Two display models and a dummy lever hang beside a vehicle on one flat support, which stands on two posts.

Datum: midway between the posts; x forward, z up.

- The posts are 10 mm across, with M5 threads in their ends, at x ±23, z 0.
- The models' pipe clamps have 13 mm hexagon bosses, tapped M8 to 9 mm deep. They sit on the outer face at x 0, z 27 and x 0, z -27.
- The clamps' screws are M8 × 12 and come from behind.
- The lever is fixed to the outer face by an M4 screw at x -19, z -49; a stay glued to its grip keeps it from turning.
- Models, clamps and lever weigh about 0.5 kg together.
- A visitor may pull the lever outward at its screw with 20 N.
- Edges are within reach of hands. One is needed a year.

The M8 screws set the thickness. They are 12 mm long and the bosses only 9 mm deep, so a 3.04 mm plate only just lets them pull tight without bottoming; a screw on the long side gets a washer.

Mild steel of that thickness is cheap and stiff. A pull of 20 N at the lever acts 49 mm below the posts. Across their holes the plate is 60 mm wide, less twice 5.5 mm: 20 × 49 / (49 × 3.04² / 6) gives about 13 MPa.

The outline is a band drawn round five circles, one for each hole. The clamp holes get radii of 11 and 12 mm, which seat their bosses fully, and the three smaller holes get 7 mm. This leaves no inside corners and no sharp points toward visitors. One laser cut makes the outline and every hole; the plate is then deburred and painted black.

The part in build123d (millimetres):

```python
"""Carrier. x and y are the vehicle's x and height: the brief's datum is at (-100, 232), and the outer face is z = 3.04."""

from math import acos, atan2, cos, degrees, radians, sin
from build123d import *

PLATE = 3.04
CLEAR = {2: 2.2, 3: 3.2, 3.5: 3.8, 4: 4.5, 5: 5.5, 6: 6.6, 8: 9, 10: 11}
CARRIER_X, CARRIER_Z = -100, (259, 205)
POST_X = (-123, -77)
POST_Z = 232
LEVER_AT = (-119, 183)


def polar(radius, angle):
    return Vector(radius * cos(radians(angle)), radius * sin(radians(angle)))


DOWN = (Align.CENTER, Align.CENTER, Align.MAX)


def lobes(*circles):
    """The outline that a band takes round circles (centre, radius), given anticlockwise."""
    circles = [(Vector(c), r) for c, r in circles]
    pairs = list(zip(circles, circles[1:] + circles[:1]))
    normals = [degrees(atan2((b - a).Y, (b - a).X) - acos((r - s) / (b - a).length)) for (a, r), (b, s) in pairs]
    with BuildSketch() as outline:
        with BuildLine():
            for k, ((a, r), (b, s)) in enumerate(pairs):
                CenterArc(a, r, normals[k - 1], (normals[k] - normals[k - 1]) % 360)
                Line(a + polar(r, normals[k]), b + polar(s, normals[k]))
        make_face()
    return outline.sketch


def drill(points, d, z=0, depth=None, sunk=None, way=(0, 0, 1)):
    """Holes from the face that looks along way. A point is (x, y) at height z, or (x, y, z)."""
    with Locations(*[Plane((*p, z)[:3], z_dir=way).location for p in map(tuple, points)]):
        if sunk:
            Cone(d / 2, sunk / 2, (sunk - d) / 2, align=DOWN, mode=Mode.SUBTRACT)
        if depth:
            Cylinder(d / 2, depth, align=DOWN, mode=Mode.SUBTRACT)
        else:
            Hole(d / 2)


top, bottom = [(CARRIER_X, z) for z in CARRIER_Z]
rear, front = [(x, POST_Z) for x in POST_X]
with BuildPart() as carrier:
    extrude(lobes((top, 11), (rear, 7), (LEVER_AT, 7), (bottom, 12), (front, 7)), amount=PLATE)
    drill([top, bottom], CLEAR[8])
    drill([rear, front], CLEAR[5])
    drill([LEVER_AT], CLEAR[4])

result = carrier.part
```
